- Job: ties the top of an open plate column into a box, so that an arm's bearing housing is held at both ends.
- Datum: column axis for x and y; heights from the rib tops.
- Two ribs, 12 mm thick, centred on y = -80 and 220, with M6 threads at x = 45 and 110.
- Main plate: inner face at x = 22; M5 screws come through it at y = -55, 70 and 195, 5 mm above the ribs.
- A 12 mm upright wall stands on the part at x = 136, held from below by M6 at y = -62, 10, 130 and 202. The overhanging arm pulls this wall upward with about 1 kN, at y = -185.
- Cable bundles rise at x 60 to 80, y -50 to 70.
- Dry, inside a cover. 60 a year.

The upward pull acts 26 mm beyond the last rib screws, so the plate bends there. I take 10 mm 6061. It also acts in front of both ribs, so the front end carries 1 kN x 405 / 300 = 1.35 kN. Times 26 mm that is 35 N m over a strip 30 mm wide, less its 6.6 mm hole: about 90 MPa, a third of the yield strength. The upright wall stiffens the long edge itself.

Ten millimetres also centres the M5 screws in the edge. Their holes go 17 mm deep, so I leave a 20 mm rail along the main plate.

The outline is 126 x 312 mm. Two windows with 12 mm corners lighten it, and the front one passes the cables. A laser cuts outline and windows in one go; the screw holes and edge threads follow in a jig, because they set how the box lines up.

The part in build123d (millimetres):

```python
"""Top deck."""

import math
from build123d import *

PITCH = {2.5: 0.45, 3: 0.5, 4: 0.7, 5: 0.8, 6: 1, 8: 1.25, 10: 1.5, 12: 1.75}
CLEAR = {2.5: 2.9, 3: 3.4, 4: 4.5, 5: 5.5, 6: 6.6, 8: 9, 10: 11, 12: 13.5}
PED_LEFT = 10
PLATE = 12
RIB_Y = (-80, 220)
TOP_DECK_T = 10
CHEEK_X = 136
TOP_DECK_SCREW_X, TOP_DECK_SCREW_Y, CHEEK_SCREW_Y = (45, 110), (-55, 70, 195), (-62, 10, 130, 202)


def sin(a):
    return math.sin(math.radians(a))


def tan(a):
    return math.tan(math.radians(a))


SIDE = Plane.YZ.location
DOWN = Rot(180, 0, 0)
LEFT = SIDE * DOWN


def at(points, z=0):
    return [Pos(x, y, z) for x, y in points]


def on(frame, places, then=Location()):
    return [frame * p * then for p in places]


def outline(points, radii=0):
    """A face through points in xy, each corner rounded by its radius."""
    radii = radii if isinstance(radii, (list, tuple)) else [radii] * len(points)
    points, edges, ends = [Vector(p) for p in points], [], []
    for before, corner, after, r in zip(points[-1:] + points, points, points[1:] + points[:1], radii):
        a, b = (before - corner).normalized(), (after - corner).normalized()
        half = a.get_angle(b) / 2
        ends.append((corner + a * r / tan(half), corner + b * r / tan(half)) if r else (corner, corner))
        edges.append([Edge.make_three_point_arc(ends[-1][0], corner + (a + b).normalized() * (r / sin(half) - r), ends[-1][1])] if r else [])
    for k, (_, start) in enumerate(ends):
        if (end := ends[(k + 1) % len(ends)][0]) != start:
            edges[k].append(Edge.make_line(start, end))
    face = Face(Wire([e for group in edges for e in group]))
    return face if face.normal_at().Z > 0 else -face


def oblong(x0, x1, y0, y1, r=0):
    return outline([(x0, y0), (x1, y0), (x1, y1), (x0, y1)], r)


def slab(x0, x1, y0, y1, z0, z1, r=0, mode=Mode.ADD, frame=Location()):
    extrude(frame * Pos(0, 0, z0) * oblong(x0, x1, y0, y1, r), z1 - z0, mode=mode)


def hollow(places, *profile):
    """Cuts a round hole whose wall runs through (diameter, depth) points."""
    points = [(0, 0), *((d / 2, -depth) for d, depth in profile), (0, -profile[-1][1])]
    tool = Solid.revolve(Plane.XZ * outline(points), 360, Axis.Z)
    add([p * tool for p in places], mode=Mode.SUBTRACT)


def drill(places, d, depth):
    hollow(places, (d, 0), (d, depth))


def tap(places, m, depth):
    """A blind thread, or a reamed blind hole, with its core drilled deeper."""
    core, end = round(m - PITCH[m], 1), depth + math.ceil(2 * PITCH[m])
    hollow(places, (m, 0), (m, depth), (core, depth), (core, end))


TOP_DECK_SCREWS, CHEEK_SCREWS = at([(x, y) for y in RIB_Y for x in TOP_DECK_SCREW_X]), at([(CHEEK_X, y) for y in CHEEK_SCREW_Y])

left, top = PED_LEFT + PLATE, Pos(0, 0, TOP_DECK_T)
with BuildPart() as p:
    slab(left, CHEEK_X + 12, RIB_Y[0] - PLATE / 2, RIB_Y[1] + PLATE / 2, 0, TOP_DECK_T, 3)
    for y0, y1 in ((-56, 88), (112, 190)):
        slab(left + 20, CHEEK_X - 18, y0, y1, 0, TOP_DECK_T, 12, Mode.SUBTRACT)
    drill(on(top, TOP_DECK_SCREWS + CHEEK_SCREWS), CLEAR[6], TOP_DECK_T)
    tap([Pos(left, y, TOP_DECK_T / 2) * LEFT for y in TOP_DECK_SCREW_Y], 5, 15)

result = p.part
```
